- This part encloses the holding brake at the rear of a servo motor and spaces the end plate from the rear shield.
- Along the shaft, the shield's joint face is z = 0 and the end plate's is z = 56, within 0.05, because an encoder sits behind.
- Both neighbours enter it with spigots 164.92 across and 8 long. Each carries an O-ring that must go in uncut.
- Four M6 screws run right through, parallel to the shaft, at (46, 80), (80, -46), (-46, -80) and (-80, 46).
- The brake inside is 146 across and gives off 35 W.
- A connector sits on the top face, 90 above the axis, at z = 25: flange 26 square, four M3 screws at 19 pitch, rear body 11 across. No water may pass its screws.
- Outline: 180 square at most, with the corners open for M12 heads on a 200 circle.
- Yearly need: 5,000.

The section is the same all the way along, so I extrude it in 6063, saw it and turn the end faces, as a saw can't hold 0.05. A casting would need draft and a die for a plain ring.

The extruded bore of 162.5 is turned out to 165, which trues it to the spigots. Each mouth opens by 0.8 over a length of 1.6, so the O-rings slide in without being cut.

Lengthwise grooves on all four sides help to shed the brake's 35 W. They are shallow beside the M6 holes, and more than 4 mm stays between them and the bore, even at its widened mouths. The middle of the top stays flat for 62 mm, so the connector's gasket has a smooth seat.

The connector's M3 holes are drilled 6.3 deep and stop about 1.6 short of the bore, so water can't follow the threads. A 14 mm hole passes its rear body. The corners are notched for the M12 heads. End faces, bore and threads are masked when the part is powder coated: the coat is 0.06 to 0.1 thick, and on the two end faces it would add at least 0.12 to a length that must hold 0.05.

CAD program (build123d, mm):

```python
"""Brake housing."""

from functools import cache
from build123d import *

CUT = Mode.SUBTRACT
PITCH = {3: 0.5, 4: 0.7, 5: 0.8, 6: 1.0, 8: 1.25, 17: 1.5}
CLEAR = {3: 3.4, 4: 4.5, 5: 5.5, 6: 6.6}
FRAME = 180
HALF = FRAME / 2
FLANGE_T = 18
HOUSING_L = 141
SHIELD_T = 15
BRAKE_HOUSING_L = 56
Z_SHIELD = FLANGE_T + HOUSING_L
Z_BRAKE = Z_SHIELD + SHIELD_T
TIE_A = 80
TIE_B = 46
SHORT_TIES = [(TIE_A, TIE_B), (-TIE_B, TIE_A), (-TIE_A, -TIE_B), (TIE_B, -TIE_A)]
LONG_TIES = [(y, x) for x, y in SHORT_TIES]
LOBE, NOTCH = 58.5, 68
GROOVE_W, GROOVE_PITCH, GROOVE_FIRST = 3.5, 6.5, 13.5
GROOVE_DEPTHS = (2.5, 4.5, 6, 7.5, 3, 3, 3)
TOP_GROOVES = 4
LOBE_GROOVES, LOBE_GROOVE_W, LOBE_GROOVE_DEPTH = (73, 78.5, 84), 2.5, 1.6
RAW_BORE = 162.5
BORE = 165
Z_PLUG = 199
BRAKE_SOCKET = dict(flange=26, holes=19, barrel=17, height=12, back=11)  # SP17
SOCKET_TAP, SOCKET_DRILL = 5.5, 6.3  # blind, so that no water passes the gaskets


def square(pitch, x=0, y=0):
    return [(x + i * pitch / 2, y + j * pitch / 2) for i, j in ((1, 1), (-1, 1), (-1, -1), (1, -1))]


def turned(profile, mode=Mode.ADD, at=(0, 0)):
    """Revolves a profile of (radius, z) about Z, or about a parallel through at."""
    with BuildSketch(Plane.XZ.shift_origin((at[0], 0, 0)).offset(-at[1])) as section:
        Polygon(*profile, align=None)
    revolve(section.sketch, Axis((*at, 0), (0, 0, 1)), mode=mode)


def holes(face, points, d, depth, mode=CUT):
    """Plain holes into a plane whose normal points out of the part."""
    with Locations(face), Locations(*points):
        Cylinder(d / 2, depth, align=(Align.CENTER, Align.CENTER, Align.MAX), mode=mode)


def blind_threads(face, points, size, depth, drilled):
    holes(face, points, size, depth)
    holes(face, points, size - PITCH[size], drilled)


def level(z):
    return Plane.XY.offset(z)


def top_face(y):
    """The motor's top at height y; its points are (-x, z)."""
    return Plane((0, y, 0), (-1, 0, 0), (0, 1, 0))


def lobed_outline(radius=1.5):
    """The square frame with its corners notched for the mounting bolts."""
    quarter = [(HALF, LOBE), (NOTCH, LOBE), (LOBE, NOTCH), (LOBE, HALF)]
    corners = [Vector(*p).rotate(Axis.Z, a) for a in (0, 90, 180, 270) for p in quarter]
    with BuildSketch() as outline:
        Polygon(*corners, align=None)
        fillet(outline.vertices(), radius)
    return outline.sketch


@cache
def ribbed_section():
    """The extruded section, before its bore is turned."""
    grooves = [(GROOVE_FIRST + k * GROOVE_PITCH, depth) for k, depth in enumerate(GROOVE_DEPTHS)]
    with BuildSketch() as section:
        add(lobed_outline())
        for at, depth in grooves:
            with GridLocations(FRAME, 2 * at, 2, 2):
                SlotOverall(2 * depth, GROOVE_W, mode=CUT)
        for at, depth in grooves[-TOP_GROOVES:]:
            with GridLocations(2 * at, FRAME, 2, 2):
                SlotOverall(2 * depth, GROOVE_W, rotation=90, mode=CUT)
        for at in LOBE_GROOVES:
            with GridLocations(2 * at, 2 * LOBE, 2, 2):
                SlotOverall(2 * LOBE_GROOVE_DEPTH, LOBE_GROOVE_W, rotation=90, mode=CUT)
            with GridLocations(2 * LOBE, 2 * at, 2, 2):
                SlotOverall(2 * LOBE_GROOVE_DEPTH, LOBE_GROOVE_W, mode=CUT)
        Circle(RAW_BORE / 2, mode=CUT)
    return section.sketch


LEAD_IN = 0.8
BRAKE_HOUSING_BORE = [(BORE / 2 + LEAD_IN, BRAKE_HOUSING_L), (BORE / 2, BRAKE_HOUSING_L - 2 * LEAD_IN), (BORE / 2, 2 * LEAD_IN), (BORE / 2 + LEAD_IN, 0)]
PLUG_TAPS, PLUG_HOLE_D = square(BRAKE_SOCKET["holes"], 0, Z_PLUG - Z_BRAKE), 14
ROOF_DEPTH = 12  # holes that run through the wall

with BuildPart() as housing:
    extrude(ribbed_section(), BRAKE_HOUSING_L)
    turned([(0, BRAKE_HOUSING_L), *BRAKE_HOUSING_BORE, (0, 0)], CUT)
    holes(level(BRAKE_HOUSING_L), LONG_TIES, CLEAR[6], BRAKE_HOUSING_L)
    holes(top_face(HALF), [(0, Z_PLUG - Z_BRAKE)], PLUG_HOLE_D, ROOF_DEPTH)
    blind_threads(top_face(HALF), PLUG_TAPS, 3, SOCKET_TAP, SOCKET_DRILL)

result = housing.part
```
